This body ends a drinking hose and holds a hollow stem that turns to open and shut the water. Heights run from the top of the strap clip's collar.

- Stem: 11.8 mm across at its foot (−3.2), 12.2 mm at the top. O-ring at 14.3, 1.5 mm cord on a 10.1 mm root. A 14.4 mm rib with a square back at 17.6 must snap in and hold 50 N.
- The stem's foot has a 130° cut-out up to 3.6 high. Shut, the cut-out is centred opposite the inlet; the stem opens anticlockwise, seen from above. It must stop after 90°, at 1.4 N·m.
- A silicone pad on the stem, 6.45 mm radius when free, covers the inlet at 8.4. Its rim encloses 6.0 × 5.5 mm.
- Hose 9.5 × 7 mm, with a 1.6 mm tether ring behind it.
- Clip: 15.8 mm bore. Its fixed hook, between −1.7 and −2.9, reaches 6.9 mm from the axis, and its sprung hook, between −0.4 and −2.9, 7.05 mm; it turns in clicks.
- 0.2 bar, outdoors, 100,000 a year; no collapsing cores.

The stem has to snap in behind a bead that is pulled off a solid core, so I choose PP and keep the bead's catch on the rib to 0.2 mm a side, all round; off the core it strips 0.24 mm a side, or 3.4%. Under 50 N it bears about 6 MPa. The floor is closed, so one O-ring is enough; the bore squeezes it by 24%.

A 40° lug on the floor runs in the stem's 130° cut-out and leaves 90°. At 1.4 N·m it bears roughly 300 N on 15 mm², about 20 MPa. That is near yield and needs a test.

The inlet opens in a dish 0.15 mm deep, inside the pad's rim, so its edge doesn't touch the shut pad. As the stem turns, the rim still springs 0.17 mm past the dish's bottom, against 0.32 mm on the bore, and rubs over that edge. The edge must be free of flash, and the pad needs a test for cuts. The bore squeezes the pad by 20%.

Round the foot runs a groove 0.9 mm deep for the fixed hook. Sixteen flats in its upper half give the sprung hook its clicks.

The side barb has a 9 mm ridge, which stretches the hose by 29%, and an 8 mm root with room for the tether's ring. Slides form the outside and the inlet.

CAD program (FreeCAD, mm):

```python
"""Barrel."""

import FreeCAD as App
import Part
from FreeCAD import Vector
from math import cos, pi, radians, sin, tan

DRAFT = 0.6
BARB_D = 8
BARB_RIDGE_D = 9
BARB_NOSE_D = 7.6
BARB_CONE = 6
BARB_TIP_D = 6.8
BARB_LEAD = 1
PLAY = 0.2
BARREL_D, BARREL_TOP_D, BARREL_H, BARREL_FLARE_Z, BARREL_FOOT = 15.6, 17, 19, 13, 5.5
INLET_Z, INLET_L, INLET_BOSS_D, INLET_BOSS_L = 8.4, 22, 10.5, 8.5
BARREL_BORE, BARREL_FLOOR_Z, PORT_D, INLET_BORE = 12, -3.7, 4.4, 4.6
DISH_R, DISH_H, DISH_CROWN, DISH_DEPTH = 3.5, 5.5, 0.5, 0.15  # its crown is cut back to a depth that strips off the core
STEM_BORE = 6
SNAP_D, SNAP_Z, SNAP_RAMP = 14.4, 17.6, 1.7
SNAP_CATCH, SNAP_PLAY = 0.2, 0.08  # as deep as strips off the core; where the rib brushes its groove it only adds friction
LUG_AT = 25
LUG_ARC = 40
LUG_Z = 3.2
DETENT_FLATS = 16
DETENT_D = 14.7
DETENT_Z = -1.7
DETENT_W = 2.6
FOOT_GROOVE_D = 13.8


def lean(height, angle=DRAFT):
    return height * tan(radians(angle))


def turned(outline):
    """Revolves an outline of (diameter, height) about the z axis."""
    points = [Vector(d / 2, 0, z) for d, z in outline]
    face = Part.Face(Part.makePolygon(points + points[:1]))
    return face.revolve(Vector(0, 0, 0), Vector(0, 0, 1), 360)


def barb(root, tip):
    """The outline of a hose barb from its root to its tip."""
    return [(BARB_D, root), (BARB_D, tip - BARB_CONE - 0.4), (BARB_RIDGE_D, tip - BARB_CONE - 0.3),
            (BARB_RIDGE_D, tip - BARB_CONE), (BARB_NOSE_D, tip - BARB_LEAD), (BARB_TIP_D, tip)]


def barrel_bore(z):
    return BARREL_BORE + 2 * lean(z - BARREL_FLOOR_Z)


def stop_sector(arc, top, bore):
    """A wedge that rises from the barrel's floor: the stop lug."""
    height = top - BARREL_FLOOR_Z
    floor = Vector(0, 0, BARREL_FLOOR_Z)
    corners = [floor + Vector(BARREL_D * cos(radians(a)), BARREL_D * sin(radians(a)), 0) for a in (LUG_AT, LUG_AT + arc)]
    # leaning the wedge outwards along its middle drafts both of its flanks
    middle = radians(LUG_AT + arc / 2)
    shift = lean(height) / sin(radians(arc / 2))
    wedge = Part.Face(Part.makePolygon([floor, *corners, floor])).extrude(
        Vector(shift * cos(middle), shift * sin(middle), height))
    return wedge.cut(Part.makeCone(bore / 2, bore / 2 + lean(height), height, floor))


def barrel_hollow():
    """A bead in the mouth snaps over the stem's rib, and a lug on the floor stops the stem, open and shut"""
    step, groove, bead = SNAP_Z - SNAP_RAMP - 2 * PLAY, SNAP_D + SNAP_PLAY, SNAP_D - 2 * SNAP_CATCH
    # a shallow dish sinks the inlet's edge, which about halves the press of the pad's rim as it passes
    centre = Vector(DISH_R - DISH_CROWN - barrel_bore(INLET_Z) / 2, 0, INLET_Z)
    top, bottom = centre + Vector(0, 0, DISH_H), centre - Vector(0, 0, DISH_H)
    ellipse = Part.Ellipse(top, centre + Vector(DISH_R, 0, 0), centre)
    arc = Part.ArcOfEllipse(ellipse, 0, pi).toShape()
    chord = Part.LineSegment(bottom, top).toShape()
    dish = Part.Face(Part.Wire([arc, chord])).revolve(centre, Vector(0, 0, 1), 360)
    dish = dish.common(Part.makeCone(barrel_bore(0) / 2 + DISH_DEPTH, barrel_bore(step) / 2 + DISH_DEPTH, step))
    bore = turned([(0, BARREL_FLOOR_Z), (BARREL_BORE, BARREL_FLOOR_Z), (barrel_bore(step), step), (groove, SNAP_Z - 0.5), (groove, SNAP_Z + 0.05),
                   (bead, SNAP_Z + 0.3), (bead, SNAP_Z + 0.6), (groove + PLAY, BARREL_H), (0, BARREL_H)])
    return bore.fuse(dish).cut(stop_sector(LUG_ARC, LUG_Z, STEM_BORE + 1))


low, high = DETENT_Z - DETENT_W / 2, DETENT_Z + DETENT_W / 2

body = turned([(0, -BARREL_FOOT), (BARREL_D - 1.6, 0.15 - BARREL_FOOT), (BARREL_D, 1.8 - BARREL_FOOT), (BARREL_D, low),
               (FOOT_GROOVE_D, low + 0.05), (FOOT_GROOVE_D, high - 0.05), (BARREL_D, high),
               (BARREL_D + 0.4, BARREL_FLARE_Z), (BARREL_TOP_D, BARREL_H - 0.3), (BARREL_TOP_D - 0.4, BARREL_H), (0, BARREL_H)])

# flats in the groove's upper half, on which the clip's spring hook clicks
corner_r = DETENT_D / cos(radians(180 / DETENT_FLATS)) / 2
angles = [radians((i + 0.5) * 360 / DETENT_FLATS) for i in range(DETENT_FLATS)]
corners = [Vector(corner_r * cos(a), corner_r * sin(a), DETENT_Z) for a in angles]
flats = Part.Face(Part.makePolygon(corners + corners[:1])).extrude(Vector(0, 0, DETENT_W / 2 + PLAY))

spout = turned([(0, 0), (INLET_BOSS_D, 0), (INLET_BOSS_D, INLET_BOSS_L - 0.1), *barb(INLET_BOSS_L, INLET_L), (0, INLET_L)])
spout.Placement = App.Placement(Vector(0, 0, INLET_Z), App.Rotation(Vector(0, 1, 0), -90))
port = Part.makeCone((PORT_D - 0.4) / 2, INLET_BORE / 2, INLET_L, Vector(0, 0, INLET_Z), Vector(-1, 0, 0))

result = body.fuse(flats).fuse(spout).cut(barrel_hollow()).cut(port)
Part.show(result)
```
